Design the housing of a robot arm's base joint; 3,000 a year. Datum: centre of the output face, z toward the lid, x toward the side port.

From the front it takes:
- gear, 142 mm across, seated at z 56, twelve M5 on 132
- grease plate, 122 × 2.5, behind it
- stator, 110 × 29, from z 66.5
- bearing, 42 × 7, from z 103.5

Behind these:
- six 10 mm standoffs with M3 studs on 128, from z 109.5
- brake bush, 10 mm, z 105.5 to 115.5, at radius 36.5, 212°
- three motor leads at radius 47, 24°
- M2.5 tie pillar at x 54, y −6

The 150 mm lid closes on a plane through z 141, rising 18° toward x, with a gasket under it, 1.3 mm thick when pressed. A sealing ring of 145.6 mm bore slips on the front, to z 14. Keep clear in front of z 12: a spanner reaches in there from the side to the output flange's ten M6 screws.

The next joint bolts to a face at x 86.7, centred at z 89.3: 114 mm spigot, 6.5 deep, ten M6 on 128, radial M3 lock. Wires pass through. It carries 425 N m, in splashes.

Steel cores from the rear and the side would have to meet round the ribs inside. I cast it in A356 in a gravity die round a sand core, heat treat it and powder coat it.

The barrel is 150 mm across, which leaves 4 mm of wall round the gear, 3.5 mm behind the port and 1.8 mm under the sealing ring. The stator sits in a 4 mm sleeve, with cored pockets outside it to save weight. Ribs between sleeve and barrel carry the standoffs; the two beside the port stand out from the sleeve and end free in the port's throat.

All front seats step down toward the rear, 142, 122, 110, then 42 mm, so they are bored in one clamping and run true to each other. The 8 mm bulkhead holds the bearing. A boss thickens it by 3 mm round the brake bush, and a 2 mm vent lets air under the brake pin.

The port flows into the barrel through a wide blend rather than a sharp corner, as the whole 425 N m turn the corner there.

The model, in FreeCAD:

```python
"""Large housing."""

import math
import FreeCAD as App
import Part
from FreeCAD import Vector

PITCH = {2: 0.4, 2.5: 0.45, 3: 0.5, 4: 0.7, 5: 0.8, 6: 1, 8: 1.25, 16: 1.5}
HEX_HEAD = {3: (5.5, 2, 7, 0.5), 4: (7, 2.8, 9, 0.8), 6: (10, 4, 12, 1.6)}  # flats, height, washer, its thickness
KEYHOLES = 10
PILOT_DEPTH = 7
ALIGN_Z = -3.5
ALIGN_THREAD = 6
ALIGN_BORE = 4
link_screw, link_length, link_circle, link_rim, link_pilot = 6, 16, 128, 5.5, 114
WALL = 4
BLEND = 8
CAST_FILLET = 2.5
GASKET_SET = 1.3
SLIDE_RING, FLAT_RING = 1, 1.2
GEAR_SCREWS = 12
BEARING_W = 7
GREASE_PLATE = 2.5
BULKHEAD = 8
BEARING_SLIP = 0.02
STANDOFF_Z = -2
STANDOFF_D = 10
STUD_THREAD = 9.5
BUSH_D = 10
BUSH_Z = -6
BOSS_D = 15
BOSS_H = 3
PIN_VENT = 2  # inside the spring's seat, from under the pin to the motor's room: the pin rises in 6 ms, against less than 0.01 N of suction
STAR_CLEAR = 0.5
ROD = 2
TIE_POST_THREAD = 6.5
TIE_POST_Y = -6
PIN_ANGLE = 212


def sin(angle):
    return math.sin(math.radians(angle))


def cos(angle):
    return math.cos(math.radians(angle))


def polar(radius, angle):
    return radius * cos(angle), radius * sin(angle)


def circle_of(diameter, count, first=0):
    return [polar(diameter / 2, first + 360 * k / count) for k in range(count)]


r, top, rim_z, slant = 75, 176, 141, 18
port_z, port_x, port_r = 89.3, 86.7, 74.5
nose, band = 12, 14
lid_screws, lid_circle = 6, 128
gear_z, gear_d, gear_len, spline_w, grease_d = 14, 142, 42, 14, 122
gear_screw, gear_circle, gear_screw_len = 5, 132, 35
stator_d, stack, turns, shaft = 110, 29, 7, 30
solenoid_r, lead_r, lead_angle, lead_hole, board_flat = 38, 47, 24, 10, 56

seat = gear_z + gear_len  # the shoulder that the gear is screwed to
race_z = gear_z + spline_w
stack_z = seat + GREASE_PLATE + 1 + turns
ceiling = stack_z + stack + turns + 1
deck = ceiling + BULKHEAD
bearing_d = shaft + 12
gear_thread = gear_screw_len - (seat - race_z - 1) + 1.5
posts = circle_of(lid_circle, lid_screws, 180 / lid_screws)
star_r = solenoid_r - ROD / 2 - STAR_CLEAR  # the brake pin's distance from the axis
pin_at, lead_at = polar(star_r, PIN_ANGLE), polar(lead_r, lead_angle)
tie_at = board_flat - 2, TIE_POST_Y

UP, DOWN = Vector(0, 0, 1), Vector(0, 0, -1)


def broken(profile):
    """A profile of (r, z) corners; a third number chamfers that corner."""
    points = []
    for before, corner, after in zip(profile[-1:] + profile[:-1], profile, profile[1:] + profile[:1]):
        if len(corner) == 2:
            points.append(corner)
            continue
        for other in (before, after):
            share = corner[2] / math.dist(corner[:2], other[:2])
            points.append((corner[0] + (other[0] - corner[0]) * share, corner[1] + (other[1] - corner[1]) * share))
    return points


def half_section(profile):
    points = [Vector(x, 0, z) for x, z in broken(profile)]
    return Part.Face(Part.makePolygon(points + points[:1]))


def bore(diameter, depth, at, along=DOWN):
    return Part.makeCylinder(diameter / 2, depth, at, along)


def tap_drill(thread):
    return round(thread - PITCH[thread] + 0.001, 1 if thread > 3 else 2)


def tapped(thread, depth, at, along=DOWN):
    """A blind thread, with the tap drill's hole two pitches further."""
    return bore(thread, depth, at, along).fuse(bore(tap_drill(thread), depth + 2 * PITCH[thread], at, along))


def link_thread():
    return round(link_length - link_rim - HEX_HEAD[link_screw][3] + 1.6 * PITCH[link_screw], 1)


def link_seat(outside, place):
    """The fixed side of a keyhole connection: pilot bore, ten tapped holes, and the alignment screw's hole."""
    pilot = link_pilot / 2
    recess = half_section([(0, 0), (pilot + 0.5, 0), (pilot, -0.5), (pilot, -PILOT_DEPTH), (0, -PILOT_DEPTH)])
    tools = [recess.revolve(Vector(0, 0, 0), UP, 360)]
    tools += [tapped(link_screw, link_thread(), Vector(x, y, 0)) for x, y in circle_of(link_circle, KEYHOLES)]
    start, inward = Vector(0, outside + 1, ALIGN_Z), Vector(0, -1, 0)
    tools.append(bore(ALIGN_BORE, outside + 1 - pilot - ALIGN_THREAD, start, inward).fuse(
        bore(3, outside + 2 - pilot, start, inward)))
    return [tool.transformed(place.toMatrix()) for tool in tools]


def make_ring(inner, outer, height):
    return Part.makeCylinder(outer / 2, height).cut(Part.makeCylinder(inner / 2, height))


def port_place():
    """The side port's face: z points out of it and x to one of its screws."""
    turn = App.Rotation(Vector(0, 1, 0), 90) * App.Rotation(UP, 180 + 180 / KEYHOLES)
    return App.Placement(Vector(port_x, 0, port_z), turn)


def rim_height(x):
    """The housing's slanted rim, a gasket below the underside of the lid."""
    return rim_z - GASKET_SET / cos(slant) + x * sin(slant) / cos(slant)


def port_blend():
    """The side port: it leaves its round face square and flows into the barrel all round."""
    sunk, rails = r - 0.3, []
    widest = min(85, math.degrees(math.asin(port_r / r)) + 12)
    for angle in range(-10, 350, 10):
        wrap = widest * sin(angle) * (1 - 0.12 * cos(angle) ** 2)
        mouth = Vector(port_x, port_r * sin(angle), port_z + port_r * cos(angle))
        corner = Vector((sunk - mouth.y * sin(wrap)) / cos(wrap), mouth.y, mouth.z)
        foot = Vector(*polar(sunk, wrap), port_z + (port_r + BLEND) * cos(angle))
        rail = Part.BezierCurve()
        rail.setPoles([mouth + Vector(5, 0, 0), mouth + (corner - mouth) * 0.8, foot + (corner - foot) * 0.6, foot])
        rails.append(rail.discretize(Number=9))

    def hoop(points):
        curve = Part.BSplineCurve()
        curve.interpolate(Points=points, PeriodicFlag=True, Parameters=[float(k) for k in range(len(points) + 1)])
        return Part.Wire([curve.toShape()])

    hoops = [hoop([rail[k] for rail in rails]) for k in range(9)]
    root = hoop([Vector(-5, rail[0].y * 0.8, rail[0].z) for rail in rails])
    flank = Part.makeLoft(hoops, False, False, False, 8)
    inside = Part.makeLoft([hoops[-1], root], False, True)
    skin = Part.makeCompound([Part.Face(hoops[0]), *flank.Faces, *inside.Faces, Part.Face(root)])
    skin.sewShape()
    return Part.makeSolid(skin.Shells[0])


def tee(front):
    """The outer body of a housing, from its front face to the slanted rim."""
    barrel = Part.makeCylinder(r, 2 * rim_z, Vector(0, 0, -20)).rotated(Vector(0, 0, 0), UP, 170)
    body = barrel.fuse(port_blend()).removeSplitter()
    back, side = -r - 10, -r - 10
    outline = Part.makePolygon([Vector(back, side, front), Vector(port_x, side, front), Vector(port_x, side, rim_height(port_x)),
                                Vector(back, side, rim_height(back)), Vector(back, side, front)])
    return body.common(Part.Face(outline).extrude(Vector(0, -2 * side, 0)))


def housing_room():
    """What the sand core leaves free: the room behind the bulkhead, the pockets round the stator, and the port's throat."""
    sleeve, floor = stator_d / 2 + WALL, seat + gear_thread + 5
    middle = half_section([(0, 0), (r - 0.5, 0), (r - 0.5, floor), (sleeve, floor), (sleeve, deck), (0, deck)])
    middle = middle.revolve(Vector(0, 0, 0), UP, 360)
    middle = middle.makeFillet(CAST_FILLET, [e for e in middle.Edges
                                             if isinstance(e.Curve, Part.Circle) and abs(e.Curve.Radius - sleeve) < 0.01])
    width = STANDOFF_D + 2
    rib = Part.makeBox(r - sleeve + 2, width, deck - floor + 5, Vector(sleeve - WALL - 1, -width / 2, floor - 5))  # a rib under each standoff
    ribs = [rib.rotated(Vector(0, 0, 0), UP, (180 + 360 * k) / lid_screws) for k in range(lid_screws)]
    boss = Part.makeCone(BOSS_D / 2 + 0.3, BOSS_D / 2, BOSS_H, Vector(*pin_at, deck))  # the boss round the brake pin's bush
    middle = middle.fuse(ribs + [boss]).removeSplitter()

    room = Part.makeCylinder(r - WALL, top + 15 - floor, Vector(0, 0, floor - 0.5)).rotated(Vector(0, 0, 0), UP, 100)
    room = room.makeFillet(CAST_FILLET + 0.5, [e for e in room.Edges if e.CenterOfMass.z < floor])
    throat = bore(link_pilot - 3, port_x + 20, Vector(0, 0, 20)).transformed(port_place().toMatrix())
    return room.fuse(throat).removeSplitter().cut(middle)


def housing_bore_profile():
    """Seats of gear, grease plate, stator and rear bearing, all bored from the front."""
    gear, grease, stator, bearing = gear_d / 2, grease_d / 2, stator_d / 2, (bearing_d + BEARING_SLIP) / 2
    plate, stack_end = seat + GREASE_PLATE, stack_z + stack
    return [(gear + 0.4, nose), (gear, nose + 0.4), (gear, seat), (grease, seat, 0.3), (grease, plate), (stator, plate, 0.5), (stator, stack_end),
            (stator - 1, stack_end), (stator - 1, ceiling), (bearing, ceiling, 0.5), (bearing, ceiling + BEARING_W),
            (bearing - 1.3, ceiling + BEARING_W), (bearing - 1.3, deck + 1)]


def nose_radius():
    return r - FLAT_RING - SLIDE_RING


housing = tee(nose)
housing = housing.cut(housing_room())
bores = half_section([(0, nose), *housing_bore_profile(), (0, deck + 1)])
housing = housing.cut(bores.revolve(Vector(0, 0, 0), UP, 360))
housing = housing.cut(make_ring(2 * nose_radius(), 2 * port_x + 10, band))
housing = housing.cut(link_seat(port_r + 1, port_place()))
housing = housing.cut([tapped(gear_screw, gear_thread, Vector(x, y, seat), UP) for x, y in circle_of(gear_circle, GEAR_SCREWS)])
for x, y in posts:
    foot = Vector(x, y, deck + STANDOFF_Z)
    housing = housing.cut(Part.makeCylinder(STANDOFF_D / 2, 3, foot))
    housing = housing.cut(tapped(3, STUD_THREAD, foot))
pin_top = Vector(*pin_at, deck + BOSS_H)
housing = housing.cut(bore(BUSH_D, BOSS_H - BUSH_Z, pin_top))
housing = housing.cut(bore(PIN_VENT, BOSS_H + BULKHEAD, pin_top))
housing = housing.cut(bore(lead_hole, BULKHEAD + 1, Vector(*lead_at, deck)))
housing = housing.cut(tapped(2.5, TIE_POST_THREAD, Vector(*tie_at, deck)))

result = housing.removeSplitter()
Part.show(result)
```
